- Keeps a mower's battery from rattling in its box, in use and in the post.
- Datum: the lid's underside.
- The battery's top, 54 x 106 mm, lies 2 mm below it; the pack weighs 0.78 kg.
- A low rim on the lid, 1.4 mm high, encloses 40.4 x 80.4 mm with 4.2 mm corners. The pad sits in it and must not wander.
- Two screws hold the lid, so the pad may not push hard.
- The owner lifts the lid to change the battery; the pad must survive that.
- Damp air, summer heat.
- 10,000 a year.

The gap of 2 mm varies with the battery and the moulded box, so the pad has to be springy. Closed-cell foam, 3 mm thick, is squeezed by 1 mm. It still touches if the gap grows by half a millimetre, and it doesn't soak up damp.

The area is 40 x 80 mm, which drops into the rim with 0.2 mm all round. If soft foam pushes back with about 50 kPa at this squeeze, the force is 0.05 × 3,200 = 160 N. That is some 20 times the battery's weight, and 80 N for each lid screw. The foam's stiffness is to be checked on a sample.

A steel-rule die cuts it from sheet at one stroke; a moulded rubber pad would need a tool of its own. The corners have a 4 mm radius to follow the rim. The rim keeps the pad from wandering while the lid is on, but it opens downward and is 0.2 mm loose all round. When the owner lifts the lid, an unglued pad would drop out or stay on the battery, and could be lost or pinched under the rim. So the foam is ordered with a self-adhesive back that holds on polypropylene, and the pad is stuck to the lid inside the rim.

CAD program (build123d, mm):

```python
"""Battery pad, not yet squeezed. z = 0 is its lower face, toward the battery; its upper face, z = 3, lies on the lid's underside."""

import math
from build123d import *

LEAST_TAPER = 0.6
FOAM = 3
PAD = (-20, 20, -40, 40)


def rounded(corners, radius):
    """A flat outline with rounded corners."""
    with BuildSketch() as outline:
        Polygon(*corners, align=None)
        if radius:
            fillet(outline.vertices(), radius)
    return outline.face()


def rectangle(x0, x1, y0, y1, radius=0.0, grow=0.0):
    return rounded([(x0 - grow, y0 - grow), (x1 + grow, y0 - grow), (x1 + grow, y1 + grow), (x0 - grow, y1 + grow)], radius and radius + grow)


def raised(outline, root, tip, mode=Mode.ADD, taper=LEAST_TAPER, plane=Plane.XY):
    """Extrudes a flat outline from root to tip along the plane's normal; it narrows on the way."""
    face = outline.moved(plane.offset(root).location)
    way = plane.z_dir * math.copysign(1, tip - root)
    extrude(Face((face if face.normal_at().dot(way) > 0 else -face).outer_wire()), abs(tip - root), way, taper=taper, mode=mode)


with BuildPart() as pad:
    raised(rectangle(*PAD, 4), 0, FOAM, taper=0)

result = pad.part
```
